The white top of a hospital robot overhangs its narrower grey body. A cover is needed to close the underside of that overhang, round the rear and along both sides.

- Datum: the drive axle for x (forward), and the floor.
- Lower line: the upper end of the grey shell's visible face, 944 mm high at x = 0 and rising 2° toward the rear. The shell runs on 12 mm higher behind this cover, with 0.3 mm of play.
- Upper line: the crease of the white top, 996 mm high at x = 0 and parallel to the first.
- Between them the surface goes out by about 9 mm at x = 0, 15 mm where the sides end and 67 mm at the rear.
- Toward the front both lines turn down into a pillar. The cover ends there at 864 mm, 1 mm above the side panel.
- Staff reach up through it at the rear to grip the rim: room for two gloved hands side by side. Behind the cover lies the handle, a moulding with a curved well for the fingers: 34 mm wide, its middle 38 mm in from the rear rim.
- Disinfectant; painted white.
- 200 a year.

The surface runs inward below the crease. Formed in one piece with the white top it would lock on the tool, so it becomes a cover of its own. At 200 a year I vacuum form it from 3 mm ABS, upside down. The flare then narrows away from the sheet's rim and comes off the tool freely.

One forming gives the rear, both sides and the two pillars, so there is no joint along the way. The edges are routed afterwards. They stop 2 mm inside the lower line and 4 mm inside the crease, which keeps them off the sharp change of direction.

The hand hole is a curved slot that follows the rear rim, 34 mm wide and about 237 mm long with its round ends, enough for two hands. At its rear the cut meets the sloping face at 53°, just where the fingers pull, and a plain cut would leave a sharp edge there. So the hole's outer edge is rounded all the way round, to a radius of 1 mm, before painting. The collar is bonded to the white top and the handle, and painted. It stays free of the grey shell and the side panels, so that the top can be lifted off.

The model, in CadQuery:

```python
"""Collar."""

import math
import cadquery as cq

WALL = 3
HALF = 290  # half width over the white sides
DRAFT = 1.2  # sides of the grey shell and of the deck, which is the white top
REAR_PLAN = (445, 750, 275, 115)
RING_Z = 290
SURROUND_R, CREST_R = 277, 247  # foot and crest of the bevel where it runs on round a light ring in the side panel, below this part
EDGE = (81, 6, 35, 944, 55)  # white edge up the pillar: x at its foot, lean, lower radius, height at x = 0, upper radius
CREST = (193, 7, 55, 996, 88)  # crest of the same bevel
RAKE = 2  # both rise toward the rear
EDGE_TRIM, CREST_TRIM = 2, 4  # the covers end this far inside the bevel
COLLAR_X = -30  # the collar's bevel turns down into the pillar ahead of this
SEAM_Z = 864  # between side panels and deck
RIM_PLAN = (513, 650, HALF, 170)
NOTCH_Z = 1042
WELL_IN = 38
WELL_W = 34
WELL_ARC = 19


def sin(degrees):
    return math.sin(math.radians(degrees))


def cos(degrees):
    return math.cos(math.radians(degrees))


def tan(degrees):
    return math.tan(math.radians(degrees))


def arc_middle(centre, start, end):
    """The point halfway along the shorter arc from start to end."""
    middle = (start - centre).normalized() + (end - centre).normalized()
    return centre + middle.normalized() * (start - centre).Length


def corner_centre(plan, taper=0):
    tip, bow, half, radius = plan
    side = (half - (tip - bow) * tan(taper)) * cos(taper) - radius
    ahead = math.sqrt((bow - radius) ** 2 - side**2)
    return cq.Vector(tip - bow + ahead * cos(taper) + side * sin(taper), side * cos(taper) - ahead * sin(taper))


def bowed(plane, plan, back, taper=0):
    """A plan with a bowed end toward +x, round corners and sides that open by taper; it is cut square at x = back."""
    tip, bow, _, radius = plan
    centre = corner_centre(plan, taper)
    a = centre + (centre - cq.Vector(tip - bow, 0)).normalized() * radius
    b = centre + cq.Vector(sin(taper), cos(taper)) * radius
    c = cq.Vector(back, b.y + (b.x - back) * tan(taper))
    m = arc_middle(centre, a, b)
    return (
        cq.Workplane(plane)
        .moveTo(a.x, -a.y)
        .threePointArc((tip, 0), (a.x, a.y))
        .threePointArc((m.x, m.y), (b.x, b.y))
        .lineTo(c.x, c.y)
        .lineTo(c.x, -c.y)
        .lineTo(b.x, -b.y)
        .threePointArc((m.x, -m.y), (a.x, -a.y))
        .close()
    )


def raked(line, rise=0):
    """The plane in which an edge of the bevel runs round the rear, with its x axis toward the rear."""
    return cq.Plane(cq.Location((0, 0, line[3]), (0, RAKE, 0)) * cq.Location((0, 0, rise), (0, 0, 180)))


def bevel_line(plane, line, radius):
    """Side view of the bevel's edge or crest, closed round all that lies behind it."""
    foot, lean, low, height, high = line
    ring, out, up = cq.Vector(0, RING_Z), cq.Vector(cos(lean), sin(lean)), cq.Vector(sin(RAKE), cos(RAKE))
    along, reach = cq.Vector(-out.y, out.x), cq.Vector(foot, SURROUND_R).dot(out)
    top, bottom = cq.Vector(0, RING_Z + radius), cq.Vector(0, RING_Z - radius)
    edge = cq.Workplane(plane).moveTo(bottom.x, bottom.y).threePointArc((-radius, RING_Z), top)
    if line == EDGE:  # runs level from the top of the surround
        a = ring + cq.Vector((reach - low - (radius + low) * out.y) / out.x, radius + low)
        leaves = a - cq.Vector(0, low)
        edge = edge.lineTo(leaves.x, leaves.y)
    else:  # dips into the scoop of the pillar, on a flatter arc
        centre = ring + cq.Vector(0, radius - SURROUND_R)
        ahead = reach - low + (ring - centre).dot(out)
        a = centre + out * ahead + along * math.sqrt((SURROUND_R + low) ** 2 - ahead**2)
        leaves = centre + (a - centre).normalized() * SURROUND_R
        edge = edge.threePointArc(arc_middle(centre, top, leaves), leaves)
    b = ring + out * (reach - high)
    b = b + along * ((height * up.y - high - b.dot(up)) / along.dot(up))
    rise, bend, level = a + out * low, b + out * high, b + up * high
    return (
        edge.threePointArc(arc_middle(a, leaves, rise), rise)
        .lineTo(bend.x, bend.y)
        .threePointArc(arc_middle(b, bend, level), level)
        .lineTo(-700, height + 700 * tan(RAKE))
        .lineTo(-700, -200)
        .lineTo(SURROUND_R - radius, -200)
        .close()
    )


def bevel(inset):
    """What the bevel takes off the left side, between the grey shell's plane and the white face."""
    low = (
        cq.Location((0, REAR_PLAN[2] + WALL + 0.3 - inset, 0))
        * cq.Location((0, 0, 0), (0, 0, DRAFT))
        * cq.Location((0, 0, 0), (90, 0, 0))
    )
    high = cq.Location((0, HALF - inset, SEAM_Z), (90 + DRAFT, 0, 0)) * cq.Location((0, -SEAM_Z, 0))
    return cq.Solid.makeLoft(
        [
            bevel_line(cq.Plane(low), EDGE, SURROUND_R).val(),
            bevel_line(cq.Plane(high), CREST, CREST_R).val(),
        ],
        True,
    )


def deck_half(z):
    return HALF - (z - SEAM_Z) * tan(DRAFT)


def collar_flare(inset):
    """The flare under the deck's rim, from the grey shell out to the crease; the wall lies flatter at the rear than at the sides."""
    tip, bow, half, radius = REAR_PLAN
    lap, crest = WALL + 0.3 - inset, deck_half(CREST[3]) - inset
    sections = [bowed(raked(EDGE), (tip + 1.6 * lap, bow, half + lap, radius + 1.5 * lap), -COLLAR_X, DRAFT).val()]
    for rise, wider in ((0, 0), (200, 36)):
        plan = (RIM_PLAN[0] + CREST_TRIM + wider - 1.6 * inset, RIM_PLAN[1], crest + wider, RIM_PLAN[3] - 1.5 * inset)
        sections.append(bowed(raked(CREST, rise), plan, -COLLAR_X).val())
    return cq.Workplane(obj=cq.Solid.makeLoft(sections, True))


def collar_skin(inset):
    joint = cq.Workplane("YZ", origin=(COLLAR_X - 5, 0, 0))
    low, high = SEAM_Z - 20, 1030
    side = bevel(inset)
    pillars = (
        joint.polyline(
            [
                (deck_half(low) - inset, low),
                (deck_half(high) - inset, high),
                (inset - deck_half(high), high),
                (inset - deck_half(low), low),
            ]
        )
        .close()
        .extrude(230)
        .cut(side)
        .cut(side.mirror("XZ"))
    )
    ahead = cq.Workplane("YZ", origin=(COLLAR_X - 5, 0, 0)).rect(2000, 4000).extrude(200)
    return collar_flare(inset).cut(ahead).union(pillars)


def hand_hole():
    bar = cq.Location((WELL_IN - RIM_PLAN[0], 0, NOTCH_Z))
    plane = cq.Plane(bar * cq.Location((0, 0, 0), (0, RAKE, 0)) * bar.inverse)
    x, r, w, t = RIM_PLAN[1] - RIM_PLAN[0], RIM_PLAN[1] - WELL_IN, WELL_W / 2, WELL_ARC / 2
    outer = (x - (r + w) * cos(t), (r + w) * sin(t))
    inner = (x - (r - w) * cos(t), (r - w) * sin(t))
    end = (x - r * cos(t) + w * sin(t), r * sin(t) + w * cos(t))
    return (
        cq.Workplane(plane)
        .workplane(offset=930)
        .moveTo(outer[0], -outer[1])
        .threePointArc((x - r - w, 0), outer)
        .threePointArc(end, inner)
        .threePointArc((x - r + w, 0), (inner[0], -inner[1]))
        .threePointArc((end[0], -end[1]), (outer[0], -outer[1]))
        .close()
        .extrude(1100 - 930)
    )


strip = (
    bevel_line("XZ", CREST, CREST_R)
    .offset2D(-CREST_TRIM, "intersection")
    .extrude(HALF + 50, both=True)
    .cut(bevel_line("XZ", EDGE, SURROUND_R).offset2D(EDGE_TRIM, "intersection").extrude(HALF + 50, both=True))
    .intersect(
        cq.Workplane("XY", origin=(-600, 0, SEAM_Z)).box(
            900, 2 * (HALF + 50), 1100 - SEAM_Z, centered=(False, True, False)
        )
    )
)
collar = collar_skin(0).intersect(strip).cut(collar_skin(WALL)).cut(hand_hole())
below = cq.Vertex.makeVertex(WELL_IN - WELL_W / 2 - RIM_PLAN[0], 0, CREST[3] - 6)  # just under the hole's rear edge, where fingers pull
collar = collar.edges().sort(lambda e: e.distance(below))[0].fillet(1)  # it runs on round the whole hole

result = collar
```
